Housing for a vertical probe drive, set by hand in a clamp against a height scale. Datum: front face y = 0, slider centre x = 0, foot z = 0.

- Motor: 35.2 square at (14.5, 27.5), up to z = 379 with encoder.
- Rail: on y = 46, x = -1, z = 108 to 328; eleven M3 at 20. Its block is 20 wide.
- Cross plates: z = 86 and 332.5; edges x = 33 and y = 46; countersunk M3 at y = 20.5, 34.5 and x = -5.
- Slider: 9.5 wide, upper corners rounded 3, leaves the front between z = 90 and 326.
- Cap (z = 389) and foot: M3 at (-11, 4), (32, 4), (32, 47).
- Clamp: 60° dovetail on x = -15, centre y = 25.5, root 12, height 3; M4 stops at z = 26.5, 110.5, 185.5.
- M4 x 50 cross pin: (y 7.5, z 334.5) or (11.2, 211.5).
- Tube clip: M3, right side, y = 28, z = 279.

44 N upward, 14.5 before the front. 400 yearly.

Dovetail, walls and screw corners all run the full length, so an extrusion gives them in one go. I choose 6063-T6, sawn to 389, milled and anodised.

Rail block and motor together span 43 mm, so the inside is 45 wide and the outside 51 square. Three walls are 3 mm. The back is 5 mm, because the rail's M3 screws need thread there. Three inner corners are filled for the end screws; the front right one is larger, to give the M4 cross pin 8.5 mm of hole at its upper place and nearly 5 at its lower.

The slot is 10.5 wide, 0.5 clear of the slider on each side, and runs from z = 51 to 329. That passes the whole stroke with 3 mm left at the top.

The height marks are milled 0.2 deep beside the dovetail, every 5 mm with longer ones every 10. They can't wear off like print when wiped with solvent.

The model, in build123d:

```python
"""Z housing."""

from collections import namedtuple
from math import radians, tan
from build123d import *

LEFT, RIGHT, FRONT, REAR, DOWN, UP = (Vector(v) for v in ((-1, 0, 0), (1, 0, 0), (0, -1, 0), (0, 1, 0), (0, 0, -1), (0, 0, 1)))
HANGING = (Align.CENTER, Align.CENTER, Align.MAX)
CUT = Mode.SUBTRACT
PITCH = {3: 0.5, 4: 0.7, 5: 0.8, 6: 1, 6.35: 0.907, 12: 1.5}
CORE = {3: 2.5, 4: 3.3, 5: 4.2, 6: 5, 6.35: 5.5, 12: 10.5}
CLEARANCE = {3: 3.4, 4: 4.5, 5: 5.5}
COUNTERBORE = {3: 6.2, 4: 7.8}
CAP_HEAD = {3: 5.5, 4: 7, 5: 8.5}
SHEET = 1.52
BASE_W, BASE_D, BASE_H, BASE_T = 584, 536, 40, 2.66
FOOT_H = 12
FOOT_SEAT = 3.4
FEET = [(x, y) for x in (-273, 273) for y in (-220, 220)]
BASE = Pos(BASE_W / 2, BASE_D / 2, FOOT_H + BASE_H)
HOUSING = Pos(BASE_W / 2, 384, 330)
DEPTH = 142
BOTTOM = -126
INSIDE, UPRIGHT_T, LAND = 269, 19, 4
HALF_SPAN = INSIDE - LAND
DECK = BASE.position.Z - HOUSING.position.Z
SLOT_BOTTOM = -33
WEB = 89
WEB_T = 8
TROUGH = -8
SHELF, SHELF_FRONT = -43, 14
BEAM_BOTTOM, BEAM_REAR = SHELF - WEB_T, DEPTH - SHEET
X_AXIS, X_MOTOR_AT, X_BLOCK_T, X_RAIL_AT, X_SENSOR_AT = 54, -210, 12, 38, (-162, 22)
RAIL_SEAT = 0.5
X_SEAT = WEB + RAIL_SEAT
LOOP_Y = 117
CHAIN_AT = 25
BOARD_T = 1.6
DISPLAY_AT = (-230, -55)
DISPLAY_LIFT = 5
DISPLAY_HOLES = [(-28, 15), (28, 15)]
CONTROLLER_AT = (-120, 98)
CONTROLLER_LIFT = 10
CONTROLLER_HOLES = [(x, y) for x in (-75, 75) for y in (-36, 33)]
Z_CLIP_AT = (18, 29)
POWER_CLIP_AT = (90, 112)
Rail = namedtuple("Rail", "name length width height waist pitch hole head sink top gap block_w block_l steel_l along across m deep")
X_RAIL = Rail("15, standard", 450, 15, 15, 11, 60, 4.5, 7.5, 5.3, 28, 4.3, 34, 61.4, 39.4, 26, 26, 4, 5)
Y_RAIL = Rail("miniature 12, long", 350, 12, 8, 10, 25, 3.5, 6, 4.5, 13, 3, 27, 45.4, 32.4, 20, 20, 3, 3.5)
Z_RAIL = Rail("miniature 9, standard", 220, 9, 6.5, 7.4, 20, 3.5, 6, 3.5, 10, 2, 20, 28.9, 18.9, 10, 15, 3, 3)
Motor = namedtuple("Motor", "nema side length pitch lead screw torque amps cogging")  # cogging: N mm that the rotor's magnet holds without current
X_MOTOR = Motor(17, 42.3, 48, 31, 20, 481, 0.55, 2, 26)
Y_MOTOR = Motor(17, 42.3, 34, 31, 20, 394, 0.26, 1.3, 16)
Z_MOTOR = Motor(14, 35.2, 34, 26, 8, 253, 0.18, 0.8, 10)
NUT_PITCH = 16
NUT_FLANGE = 3.5
SENSOR_T = 7
SENSOR_PITCH = 16
SENSOR_LIFT = 5
CHAIN_OUTSIDE = (24, 15)
CHAIN_INSIDE = (15, 10)
CHAIN_R = 28
CHAIN_PITCH = 20
CHAIN_H, CHAIN_WALL = 2 * CHAIN_R + CHAIN_OUTSIDE[1], (CHAIN_OUTSIDE[1] - CHAIN_INSIDE[1]) / 2
Z_TRAVEL = 125
ARM_X, ARM_Y = 220.5, 3
ARM = HOUSING * Pos(ARM_X, ARM_Y, 0)
ARM_L = 384
ARM_H = 61
ARM_WALL = 8
ARM_LEFT = -27.5
ARM_WEB, ARM_ROOM = ARM_LEFT + ARM_WALL, ARM_H / 2 - ARM_WALL
Y_SEAT = ARM_WEB - RAIL_SEAT
FLANGE_LEFT = -45.5
FLANGE_RIGHT = 33
FLANGE_T = 8
CARRIAGE_BACK = X_SEAT - X_RAIL.top - ARM_Y
Y_RAIL_AT = -179
Y_BLOCK_AT = -31.5
Y_SENSOR_AT = (-42, 18.4)
LOOP_ARM_X = -34.5
LOOP_ARM_TOP = TROUGH + CHAIN_H + SHEET
SLIDE = ARM * Pos(0, Y_BLOCK_AT, 0)
SLIDE_BACK, SLIDE_FRONT, SLIDE_H = Y_SEAT + Y_RAIL.top, -30.5, 42
DOVETAIL_ROOT, DOVETAIL_HALF, DOVETAIL_H, DOVETAIL_ANGLE = 16.5, 6, 3, 60
DOVETAIL_TOP = DOVETAIL_ROOT - DOVETAIL_H
JAW_FRONT = -22
CLAMP_X = 10
RAISE, LOWER = 30, 5  # the lowest setting keeps the foot above the rinse station and the probe off the tray
LOWEST = 80  # with the stop in its spare hole, for the shorter probes and rinse stations; the foot still clears the upright
Z_LEFT, Z_SIDE, Z_L, Z_WALL, Z_BACK, Z_CORNER = -15, 51, 389, 3, 46, 3
Z_RIGHT, Z_CLAMP = Z_LEFT + Z_SIDE, 81
Z_ARM = SLIDE * Pos(DOVETAIL_ROOT - Z_LEFT, -Z_SIDE / 2, -Z_CLAMP)
Z_PORTS = [(-11, 4), (32, 4), (32, 47)]
SLOT_W, SLOT_ENDS, TICKS = 10.5, (51, 329), range(5, 205, 5)
Z_SCREW_AT, Z_RAIL_AT, Z_BLOCK_AT = (14.5, 27.5), (-1, 218), 259
TUBE_CLIP_AT = (28, 290)
PLATE_T = 8
MOTOR_PLATE = 328.5
Z_CAP_T = 4
RIB_FRONT = 4
RIB_BACK = 13.5
RIB_BOTTOM = 215
BODY_BOTTOM = 235
SHOULDER = 278.5
BLADE_TOP = 332.5
PIN_D, PIN_BOSS, PIN_PARK, SHORT_STROKE = 4, 10, (-8, 22), 56
PIN_HOLES = [(7.5, BLADE_TOP + PIN_D / 2), (11.2, SHOULDER - Z_TRAVEL + SHORT_STROKE + PIN_D / 2)]  # strokes of 125 and 56, and 175 without the pin
MOUNT_FRONT = -9
Z_FOOT_T = 5
GUIDE_T = 4
TRAY = BASE * Pos(76, -94, 0)
STUD_SHOULDER = 4
LOCATOR_T = 2.28
LOCATOR_Z = SHEET + STUD_SHOULDER
LOCATOR_TOP = LOCATOR_Z + LOCATOR_T
BOTTLE_AT = (-13, 131)
BOTTLE_BAY = 80
DIVIDERS = [BOTTLE_AT[0] + k * BOTTLE_BAY for k in (-1, 0, 1)]
RINSE_AT = (-188, 123)
POST_PITCH = 17.5
DRAIN_AT = (RINSE_AT[0], RINSE_AT[1] + POST_PITCH)


def square(a, b):
    return [(u, v) for u in (-a / 2, a / 2) for v in (-b / 2, b / 2)]


def row(rail):
    count = int((rail.length - 10) // rail.pitch) + 1
    return [(k - (count - 1) / 2) * rail.pitch for k in range(count)]


Screws = namedtuple("Screws", "frame kind m length grip way points")
CAP, BUTTON, SUNK = "ISO4762", "ISO7380", "ISO10642"
BEAM_PORTS = [(22, -47), (73, -47), (WEB + WEB_T / 2, -24), (WEB + WEB_T / 2, 30)]
NUT_HOLES, SENSOR_HOLES = (-NUT_PITCH / 2, NUT_PITCH / 2), (-SENSOR_PITCH / 2, SENSOR_PITCH / 2)
PLATE_LEVELS = (RIB_BOTTOM - Z_TRAVEL - PLATE_T / 2, MOTOR_PLATE + PLATE_T / 2)
HEIGHT_STOPS = [(Z_LEFT - DOVETAIL_H, Z_SIDE / 2, Z_CLAMP + s * (SLIDE_H / 2 + CAP_HEAD[4] / 2 + way)) for s, way in ((-1, RAISE), (1, LOWER), (1, LOWEST))]
CHAIN_HOLES = (-15.3, 15.3)
CLIP_T, CLIP_REACH = 2.4, 11
SCREWS = {
    "Foot screw": Screws(BASE, CAP, 5, 12, FOOT_SEAT, DOWN, [(x, y, -BASE_H) for x, y in FEET]),
    "Upright screw": Screws(HOUSING, CAP, 5, 16, BASE_T, DOWN, [(s * (INSIDE + UPRIGHT_T / 2), y, DECK) for s in (-1, 1) for y in (4, 66, 128)]),
    "Left beam screw": Screws(HOUSING, SUNK, 4, 35, UPRIGHT_T + LAND, LEFT, [(-HALF_SPAN, y, z) for y, z in BEAM_PORTS]),
    "Right beam screw": Screws(HOUSING, SUNK, 4, 35, UPRIGHT_T + LAND, RIGHT, [(HALF_SPAN, y, z) for y, z in BEAM_PORTS]),
    "X rail screw": Screws(HOUSING, CAP, 4, 16, X_RAIL.height - X_RAIL.sink, FRONT, [(X_RAIL_AT + x, X_SEAT, 0) for x in row(X_RAIL)]),
    "X sensor screw": Screws(HOUSING, CAP, 3, 16, SENSOR_LIFT + SENSOR_T, FRONT, [(X_SENSOR_AT[0] + x, WEB, X_SENSOR_AT[1]) for x in SENSOR_HOLES]),
    "Motor block screw": Screws(HOUSING, CAP, 4, 16, WEB_T, DOWN, [(X_MOTOR_AT + X_BLOCK_T / 2, X_AXIS + y, SHELF) for y in (-14, 14)]),
    "X motor screw": Screws(HOUSING, CAP, 3, 12, 8, RIGHT, [(X_MOTOR_AT, X_AXIS + y, z) for y, z in square(X_MOTOR.pitch, X_MOTOR.pitch)]),
    "Upper cover screw": Screws(HOUSING, BUTTON, 4, 6, SHEET, REAR, [(x, BEAM_REAR, Z_CLIP_AT[1]) for x in (-240, -100, 130, 240)]),
    "Z clip screw": Screws(HOUSING, BUTTON, 4, 8, SHEET + CLIP_T, REAR, [(Z_CLIP_AT[0] - CLIP_REACH, BEAM_REAR, Z_CLIP_AT[1])]),
    "Panel screw": Screws(HOUSING, BUTTON, 4, 6, SHEET, REAR, [(x, BEAM_REAR, z) for x in (-240, 240) for z in (4, -38)]),
    "Lower cover screw": Screws(HOUSING, BUTTON, 3, 6, SHEET, DOWN, [(x, DEPTH - 13, BOTTOM + SHEET) for x in (-240, 0, 240)]),
    "Ledge screw": Screws(HOUSING, BUTTON, 3, 6, SHEET, UP, [(x, SHELF_FRONT + WEB_T / 2, SLOT_BOTTOM - SHEET) for x in (-120, 0, 120)]),
    "Fixed chain screw": Screws(HOUSING, CAP, 3, 6, CHAIN_WALL, UP, [(CHAIN_AT - CHAIN_PITCH / 2, LOOP_Y + y, TROUGH) for y in CHAIN_HOLES]),
    "Power clip screw": Screws(HOUSING, BUTTON, 4, 8, CLIP_T, DOWN, [(POWER_CLIP_AT[0], POWER_CLIP_AT[1] + CLIP_REACH, BEAM_BOTTOM)]),
    "Controller screw": Screws(HOUSING, CAP, 3, 6, BOARD_T, DOWN, [(CONTROLLER_AT[0] - x, CONTROLLER_AT[1] + y, BEAM_BOTTOM - CONTROLLER_LIFT) for x, y in CONTROLLER_HOLES]),
    "Display screw": Screws(HOUSING, BUTTON, 3, 5, BOARD_T, FRONT, [(DISPLAY_AT[0] + x, SHELF_FRONT - DISPLAY_LIFT, DISPLAY_AT[1] + z) for x, z in DISPLAY_HOLES]),
    "X block screw": Screws(ARM, CAP, 4, 12, 7.5, FRONT, [(x, CARRIAGE_BACK, z) for x, z in square(X_RAIL.along, X_RAIL.across)]),
    "X nut screw": Screws(ARM, CAP, 3, 10, NUT_FLANGE, LEFT, [(FLANGE_LEFT, X_AXIS - ARM_Y, z) for z in NUT_HOLES]),
    "Loop arm screw": Screws(ARM, BUTTON, 3, 8, SHEET, UP, [(LOOP_ARM_X, y, ARM_H / 2) for y in (22, 34)]),
    "Moving chain screw": Screws(ARM, CAP, 3, 6, CHAIN_WALL, DOWN, [(LOOP_ARM_X, LOOP_Y - ARM_Y + y, LOOP_ARM_TOP - SHEET) for y in CHAIN_HOLES]),
    "Flange screw": Screws(ARM, CAP, 4, 12, 3.8, FRONT, [(x, FLANGE_T, z) for x in (FLANGE_LEFT + 9, FLANGE_RIGHT - 5.5) for z in (-25, 25)]),
    "Y motor screw": Screws(ARM, CAP, 3, 8, 4, FRONT, [(x, FLANGE_T, z) for x, z in square(Y_MOTOR.pitch, Y_MOTOR.pitch)]),
    "Arm screw": Screws(ARM, CAP, 4, 20, FLANGE_T, REAR, [(x, 0, s * (ARM_H - ARM_WALL) / 2) for x in (-17, 3.5) for s in (-1, 1)]),
    "Y rail screw": Screws(ARM, CAP, 3, 8, Y_RAIL.height - Y_RAIL.sink, RIGHT, [(Y_SEAT, Y_RAIL_AT + y, 0) for y in row(Y_RAIL)]),
    "Y sensor screw": Screws(ARM, CAP, 3, 10, SENSOR_T, RIGHT, [(ARM_WEB, Y_SENSOR_AT[0] + y, Y_SENSOR_AT[1]) for y in SENSOR_HOLES]),
    "End cap screw": Screws(ARM, SUNK, 3, 16, ARM_WALL, DOWN, [(-1, y - ARM_L, -ARM_ROOM) for y in (10, 21)]),
    "Y block screw": Screws(SLIDE, CAP, 3, 8, 5, RIGHT, [(SLIDE_BACK, y, z) for y, z in square(Y_RAIL.along, Y_RAIL.across)]),
    "Y nut screw": Screws(SLIDE, CAP, 3, 10, NUT_FLANGE, FRONT, [(0, SLIDE_FRONT, z) for z in NUT_HOLES]),
    "Clamp screw": Screws(SLIDE, CAP, 4, 25, -DOVETAIL_HALF - JAW_FRONT, FRONT, [(CLAMP_X, -DOVETAIL_HALF, 0)]),
    # These two keep the loosened Z arm from sliding out of its clamp
    "Height stop screw": Screws(Z_ARM, CAP, 4, 6, 0, LEFT, HEIGHT_STOPS[:2]),
    "Z rail screw": Screws(Z_ARM, CAP, 3, 8, Z_RAIL.height - Z_RAIL.sink, FRONT, [(Z_RAIL_AT[0], Z_BACK, Z_RAIL_AT[1] + z) for z in row(Z_RAIL)]),
    "Z block screw": Screws(Z_ARM, CAP, 3, 25, Z_BACK - Z_RAIL.top - RIB_BACK, FRONT, [(Z_RAIL_AT[0] + x, Z_BACK - Z_RAIL.top, Z_BLOCK_AT + z) for x, z in square(Z_RAIL.across, Z_RAIL.along)]),
    "Z nut screw": Screws(Z_ARM, CAP, 3, 10, NUT_FLANGE, DOWN, [(Z_SCREW_AT[0] + x, Z_SCREW_AT[1], BODY_BOTTOM) for x in NUT_HOLES]),
    "Z motor screw": Screws(Z_ARM, CAP, 3, 8, 4.5, DOWN, [(Z_SCREW_AT[0] + x, Z_SCREW_AT[1] + y, MOTOR_PLATE + PLATE_T) for x, y in square(Z_MOTOR.pitch, Z_MOTOR.pitch)]),
    "Plate side screw": Screws(Z_ARM, SUNK, 3, 8, Z_WALL, RIGHT, [(Z_RIGHT - Z_WALL, Z_SCREW_AT[1] + y, z) for z in PLATE_LEVELS for y in (-7, 7)]),
    "Plate rear screw": Screws(Z_ARM, SUNK, 3, 10, Z_SIDE - Z_BACK, REAR, [(-5, Z_BACK, z) for z in PLATE_LEVELS]),
    "Stop pin": Screws(Z_ARM, CAP, PIN_D, 50, 0, UP, [(*PIN_PARK, Z_L + Z_CAP_T)]),
    "Tube clip screw": Screws(Z_ARM, BUTTON, 3, 6, CLIP_T, RIGHT, [(Z_RIGHT, TUBE_CLIP_AT[0], TUBE_CLIP_AT[1] - CLIP_REACH)]),
    "Z cap screw": Screws(Z_ARM, SUNK, 3, 10, Z_CAP_T, UP, [(x, y, Z_L) for x, y in Z_PORTS]),
    "Z foot screw": Screws(Z_ARM, SUNK, 3, 12, Z_FOOT_T, DOWN, [(x, y, 0) for x, y in Z_PORTS]),
    "Guide foot screw": Screws(Z_ARM, SUNK, 3, 8, GUIDE_T, DOWN, [(x, y, -Z_FOOT_T) for x, y in ((-11, -7), (10, -21), (16, -4.5), (31, -4.5))]),
    "Mount screw": Screws(Z_ARM, CAP, 3, 16, 9.5, FRONT, [(0, RIB_FRONT, z) for z in (247, 270)]),
    "Holder screw": Screws(Z_ARM, CAP, 4, 30, 21.5, DOWN, [(0, MOUNT_FRONT / 2, RIB_BOTTOM)]),
    "Divider screw": Screws(TRAY, BUTTON, 3, 8, 2 * SHEET, UP, [(x + 9, BOTTLE_AT[1] + y, LOCATOR_TOP) for x in DIVIDERS for y in (-24, 24)]),
    "Post screw": Screws(TRAY, BUTTON, 5, 25, LOCATOR_T, DOWN, [(x, y, LOCATOR_TOP) for x, y in (RINSE_AT, DRAIN_AT)]),
}


def drill(way, points, d, depth):
    """Holes into a face that looks along way."""
    with Locations(*[Plane(p, z_dir=way) for p in points]):
        Cylinder(d / 2, depth, align=HANGING, mode=CUT)


def thread(way, points, m, depth):
    drill(way, points, m, depth)
    drill(way, points, CORE[m], depth + 2 * PITCH[m])


def seats(name, lift=0, frame=None):
    """A set of screws' points, moved toward the heads, in their own frame or another."""
    s = SCREWS[name]
    shift = s.frame.position - (frame or s.frame).position
    return [Vector(p) + shift + s.way * lift for p in s.points]


def tap(name, through=0, frame=None):
    s = SCREWS[name]
    thread(s.way, seats(name, 0, frame), s.m, through or s.length - s.grip + 1.5 * PITCH[s.m])


def clear(name, sink=0, frame=None):
    """Clearance holes, countersunk or counterbored for the heads."""
    s = SCREWS[name]
    drill(s.way, seats(name, s.grip, frame), CLEARANCE[s.m], s.grip)
    if sink:
        drill(s.way, seats(name, s.grip + sink, frame), COUNTERBORE[s.m], sink)
    if s.kind == SUNK:
        with Locations(*[Plane(p, z_dir=s.way) for p in seats(name, s.grip, frame)]):
            Cone(0, 1.12 * s.m, 1.12 * s.m, align=HANGING, mode=CUT)


def flank(x):
    """Half the dovetail's width at x, from the Y screw."""
    return DOVETAIL_HALF + (DOVETAIL_ROOT - x) / tan(radians(DOVETAIL_ANGLE))


def z_outline():
    with BuildSketch() as outline:
        with Locations((Z_LEFT, 0)):
            RectangleRounded(Z_SIDE, Z_SIDE, Z_CORNER, align=Align.MIN)
    return outline.sketch


def z_room():
    """The housing's inside, with three corners filled for screws."""
    left, right = Z_LEFT + Z_WALL, Z_RIGHT - Z_WALL
    with BuildSketch() as room:
        Polygon((left, Z_WALL + 6), (left + 6, Z_WALL), (right - PIN_BOSS, Z_WALL), (right, Z_WALL + PIN_BOSS), (right, Z_BACK - 4.5), (right - 4.5, Z_BACK), (left, Z_BACK), align=None)
        fillet(room.vertices(), 0.5)
    return room.sketch


def z_section():
    wide, middle = flank(DOVETAIL_TOP), Z_SIDE / 2
    with BuildSketch() as section:
        add(z_outline())
        Polygon((Z_LEFT, middle - DOVETAIL_HALF), (Z_LEFT, middle + DOVETAIL_HALF), (Z_LEFT - DOVETAIL_H, middle + wide), (Z_LEFT - DOVETAIL_H, middle - wide), align=None)
        fillet(section.vertices().group_by(Axis.X)[0], 0.4)
        add(z_room(), mode=CUT)
    return section.sketch


TICK_FROM, TICK_L, TICK_W, TICK_DEPTH = 37, (3, 6), 0.8, 0.2

with BuildPart() as housing:
    extrude(z_section(), Z_L, dir=UP)
    with BuildSketch(Plane.XZ):
        SlotCenterPoint((0, sum(SLOT_ENDS) / 2), (0, SLOT_ENDS[1] - SLOT_W / 2), SLOT_W)
    extrude(amount=-Z_WALL, mode=CUT)
    with BuildSketch(Plane.YZ.offset(Z_LEFT)):  # height scale
        for z in TICKS:
            SlotCenterPoint((TICK_FROM + TICK_L[z % 10 == 0] / 2, z), (TICK_FROM, z), TICK_W)
    extrude(amount=TICK_DEPTH, mode=CUT)
    drill(RIGHT, [(Z_RIGHT, y, z) for y, z in PIN_HOLES], PIN_D, PIN_BOSS + 1)
    drill(LEFT, [(Z_LEFT, y, z) for y, z in PIN_HOLES], CLEARANCE[PIN_D], Z_SIDE - PIN_BOSS - 1)
    drill(LEFT, HEIGHT_STOPS, 4, DOVETAIL_H + Z_WALL)
    tap("Z rail screw", Z_SIDE - Z_BACK)
    tap("Tube clip screw", Z_WALL)
    for name in ("Z cap screw", "Z foot screw"):
        tap(name)
    for name in ("Plate side screw", "Plate rear screw"):
        clear(name)

result = housing.part
```
